Two mouse buttons and the surface round them are wanted for a steep finger face that the user sees and touches all day. Measure from the scroll wheel's centre, x toward the fingertips, y up the face, z outward. The bed is about 93 x 45 mm, from x = -59 to 33, and its floor lies 2.7 mm under the surrounding skin. Two switches need 0.7 N; their plungers stand at (2.5, 11.8) and (3.5, -17.5) with tops at z = -1.7. The wheel is 24 mm across and 7 mm wide, and a 12 x 5 mm push key comes through at x = -23. Wedge-shaped catches wait under the bed at (-40, 12), (-40, -15), (-51, -5), (12, 7.5) and (19, -13.5); the tips of their wedges lie at z = 6, 6, 6, -5.3 and -4.5. The buttons mustn't rattle, and must survive 10 N anywhere. We make 200,000 mice a year.

One polished ABS moulding can be cover, buttons and hinges at once. A 0.6 mm slit parts the two buttons. Each is a tongue 1.7 mm thick that bends where it is thinned to 1 mm, over 8 mm from x = -34.

Cross-shaped posts reach the plungers and hold them 0.15 mm down, which takes out the slack. The cover stands 0.6 mm proud, so 1.6 mm remains to the bed's floor, which catches the tip of a tongue that is pushed hard; the right tip flares outward and has more. Over a plunger the switch ends its 0.65 mm stroke first and bears the push alone, so it must be one that stands 10 N.

Three tabs, 5 mm wide and 1 mm thick, draw the fixed root down onto two ribs. Two more, further forward, are hooks that let each button lift only 0.3 mm. The tabs' windows need a slide from each side of the tool.

The weak spot is the long lever: the plunger is 32.5 mm from the hinge and the tip about 60 mm, so a click feels lighter at the tip.

The model, in build123d:

```python
"""Key cover."""

from functools import cache
from math import exp, hypot, prod, radians, sqrt, tan, tanh
from build123d import *

CUT, KEEP = Mode.SUBTRACT, Mode.INTERSECT
DRAFT = 1
RIB_DRAFT = 0.6
FAR = 90
RIM, HEIGHT, PEAK_Y, LEAN = 6.5, 72.5, 16, 6
ROWS = [(RIM, -58, 62, 36.5, 25, 39.5, -1.5),
        (20, -55, 58, 33.5, 15, 34, 10),
        (38, -44.5, 49, 24, 8.5, 27, 16),
        (58, -21.5, 36, 15, 7.5, 16.5, 18),
        (HEIGHT, PEAK_Y, PEAK_Y, 0, PEAK_Y, 0, PEAK_Y)]
HOLLOW_AT = (0.5, 29)
HOLLOW_HALF = (40, 19)
HOLLOW_TILT = 12
HOLLOW_EGG, HOLLOW_ARCH, HOLLOW_STEEP = 0.6, 0.2, 1.5
SEAM_X = 0.3
BAND_X = -4
BAND_Z = 12
RECESS = 2.7
RECESS_EDGE = 1.8
SLOPE, YAW, RISE = 53, 5, 25
FACE = Pos(-6.5, -26, 33.5) * Rot(Z=YAW - 90) * Rot(X=SLOPE) * Rot(Z=-RISE)
COVER = [(-59, 0), (-55, -12), (-43, -21), (-20, -24.5), (5, -23.5), (22, -18), (29.5, -12), (33, -6), (31, 0.5), (20, 9),
         (2, 16), (-22, 19.5), (-45, 18), (-55.5, 12)]  # all round the cover
PROUD = 0.6
COVER_T = 1.7
KEY_GAP = 0.4
SLIT = 0.6
FLARE, FLARE_AT, FLARE_R = 1, (-19, -42, 19), 8  # the tip of the right key curls outward
WHEEL_D = 24
WHEEL_SLOT = 8.2
DPI_X = -23
DPI_SIZE = (12, 5)
KEY_ROOT, KEY_HINGE, KEY_HINGE_T, KEY_POST, KEY_PRELOAD, KEY_LIFT, KEY_TIP_Z = -34, 8, 1, (1.2, 3.4), 0.15, 0.4, -8.8
TABS = [(-40, 12, 6, 0, 0), (-40, -15, 6, 180, 0), (-51, -5, 6, 180, 0), (12, 7.5, -5.3, 0, KEY_LIFT), (19, -13.5, -4.5, 180, KEY_LIFT)]
TAB_W, TAB_T, TAB_WINDOW, TAB_PRELOAD, CATCH, CATCH_WEDGE = 5, 1, (3, 3.6), 0.1, 0.5, 25
COVER_RIBS = [((KEY_ROOT - 1.5, -2), 34), ((-56, -1), 10)]
DECK = -9
MAIN_SWITCHES = [(2.5, 11.8), (3.5, -17.5)]
MICRO_H = 7.3
TAB_PLACES = [(Pos(x, y, z) * Rot(Z=turn), lift) for x, y, z, turn, lift in TABS]


def section(row, c, s):
    """The point of a row's outline in the direction (s, c)."""
    z, nose, tail, thumb, thumb_y, finger, finger_y = row
    mix, mid = (1 + s) / 2, (nose + tail) / 2
    return (s * (finger + mix * (thumb - finger)) + (z - RIM) * tan(radians(LEAN)),
            mid + c * (tail - mid) + s * s * (finger_y + mix * (thumb_y - finger_y) - mid), z)


def skin(u, v, hollow):
    """A point on the arch that runs through the rows and over the peak at (0, 0); hollow dents it with an egg-shaped dish."""
    r = hypot(u, v)
    arch = {way * sqrt((HEIGHT - row[0]) / (HEIGHT - RIM)): section(row, way * v / r, way * u / r) for row in ROWS for way in (1, -1)}
    shares = [prod((1.15 * tanh(1.5 * r) - b) / (a - b) for b in arch if b != a) for a in arch]
    x, y, z = (sum(k * p for k, p in zip(shares, column)) for column in zip(*arch.values()))
    away = (complex(y, z) - complex(*HOLLOW_AT)) / 1j ** (HOLLOW_TILT / 90)
    along = away.real / HOLLOW_HALF[0]
    across = away.imag / HOLLOW_HALF[1] + HOLLOW_ARCH * along ** 2
    return Vector(x - hollow * tanh(HOLLOW_STEEP * (1 - along ** 2 - across ** 2 * exp(-HOLLOW_EGG * along))), y, z)


def sheet(depth, start=-1, hollow=0, count=28):
    """The skin, or its thumb side from start on, lofted at a depth."""
    def sunk(u, v, step=0.001):
        p = skin(u, v, hollow)
        return p - (skin(u + step, v, hollow) - p).cross(skin(u, v + step, hollow) - p).normalized() * depth(p)

    steps = [k / (count - 1) for k in range(count)]
    ribs = [Edge.make_spline([sunk(start + (1 - start) * u, 2 * v - 1) for v in steps], parameters=steps) for u in steps]
    return Shell.make_loft([Wire([rib]) for rib in ribs]).face()


@cache
def body(depth, flare=0):
    """All that lies deeper than depth under the skin, above the rim."""
    dome = sheet(lambda p: depth - flare * exp(-((p - FLARE_AT).length / FLARE_R) ** 2))
    halves = Solid.make_box(2 * FAR, 2 * FAR, FAR, Plane((-FAR, -FAR, RIM))).split(dome, Keep.ALL)
    return min(halves, key=lambda half: len(half.faces()))


def face_body(depth, flare=0):
    return FACE.inverse() * body(depth, flare)


def thumb_side(shift, step=True):
    """All on the thumb side of the seam, which follows the ridge and steps aside above the rim."""
    with BuildPart() as side:
        with BuildSketch(Plane.XZ):
            with Locations(Pos(SEAM_X + shift, RIM) * Rot(Z=-LEAN)):
                Rectangle(FAR, 2 * FAR, align=(Align.MIN, Align.CENTER))
            if step:
                with Locations(Pos(0, BAND_Z - shift) * Rot(Z=DRAFT) * Pos(BAND_X + shift)):
                    Rectangle(FAR / 2, FAR / 4, align=(Align.MIN, Align.MAX))
        extrude(amount=FAR, both=True)
    return side.part


def below(z):
    return Solid.make_box(3 * FAR, 3 * FAR, FAR + z, Plane((-1.5 * FAR, -1.5 * FAR, -FAR)))


def block(at, size, height, r=0, mode=Mode.ADD, draft=DRAFT, grow=0):
    """A pad or pocket that narrows away from its place; it hangs from it if the height is negative."""
    length, width = size[0] + 2 * grow, size[1] + 2 * grow
    with BuildPart() as pad:
        with BuildSketch():
            RectangleRounded(length, width, r) if r else Rectangle(length, width)
        extrude(amount=abs(height), taper=draft)
    add(at * Rot(X=180 * (height < 0)) * pad.part, mode=mode)


def closed(points):
    return Face(Wire([Edge.make_spline(points, periodic=True, parameters=list(range(len(points) + 1)))]))


def outline(points, grow=0):
    """The face inside a smooth curve through the points, grown all round."""
    curve, count = Edge.make_spline([Vector(p) for p in points], periodic=True), 6 * len(points)
    return closed([curve @ (k / count) + (curve % (k / count)).cross(Vector(0, 0, grow)) for k in range(count)])


def prism(face):
    return Solid.extrude(Pos(Z=-30) * face, (0, 0, 60))


def tab_window(place, lift, reach):
    sill = TAB_PRELOAD - lift - CATCH * tan(radians(CATCH_WEDGE))
    return place * Solid.make_box(TAB_WINDOW[0], 2 * TAB_T + reach, TAB_WINDOW[1], Plane((-TAB_WINDOW[0] / 2, -2 * TAB_T, sill)))


with BuildSketch() as plan:
    add(outline(COVER))
    with Locations((KEY_ROOT, 0)):
        Rectangle(FAR, SLIT, align=(Align.MIN, Align.CENTER), mode=CUT)
    fillet(plan.vertices().filter_by(lambda v: v.X > 0), 0.6)
    with Locations((2, 0)):
        RectangleRounded(WHEEL_D - 3, WHEEL_SLOT, 3, mode=CUT)
    with Locations((DPI_X, 0)):
        RectangleRounded(*(v + 2 * KEY_GAP for v in DPI_SIZE), 2.6, mode=CUT)
with BuildPart() as ribs:  # the fixed part of the cover lies on these
    for at, length in COVER_RIBS:
        block(Pos(*at, 17), (1.1, length), -8)
    add(face_body(RECESS), mode=CUT)
with BuildPart() as cover:
    add(prism(plan.face()) - FACE.inverse() * thumb_side(-RECESS_EDGE - 3 * KEY_GAP, step=False))
    add(face_body(COVER_T - PROUD, FLARE), mode=CUT)
    add(face_body(KEY_HINGE_T - PROUD) & Solid.make_box(KEY_HINGE, FAR, FAR, Plane((KEY_ROOT, -FAR / 2, 0))), mode=CUT)
    add(ribs.part)
    for at in MAIN_SWITCHES:
        for size in (KEY_POST, KEY_POST[::-1]):  # cross-shaped post
            block(Pos(*at, 12), size, DECK + MICRO_H - KEY_PRELOAD - 12, draft=RIB_DRAFT)
    for place, lift in TAB_PLACES:
        block(place * Pos(0, -TAB_T / 2, 11), (TAB_W, TAB_T), -12.4 - lift, draft=RIB_DRAFT, grow=0.1)
        add(tab_window(place, lift, TAB_T), mode=CUT)
    add(face_body(-PROUD, FLARE), mode=KEEP)
    add(below(KEY_TIP_Z), mode=CUT)  # no feather edge under the tips
    fillet(cover.faces().sort_by(SortBy.AREA)[-1].edges(), 0.4)

result = cover.part
```
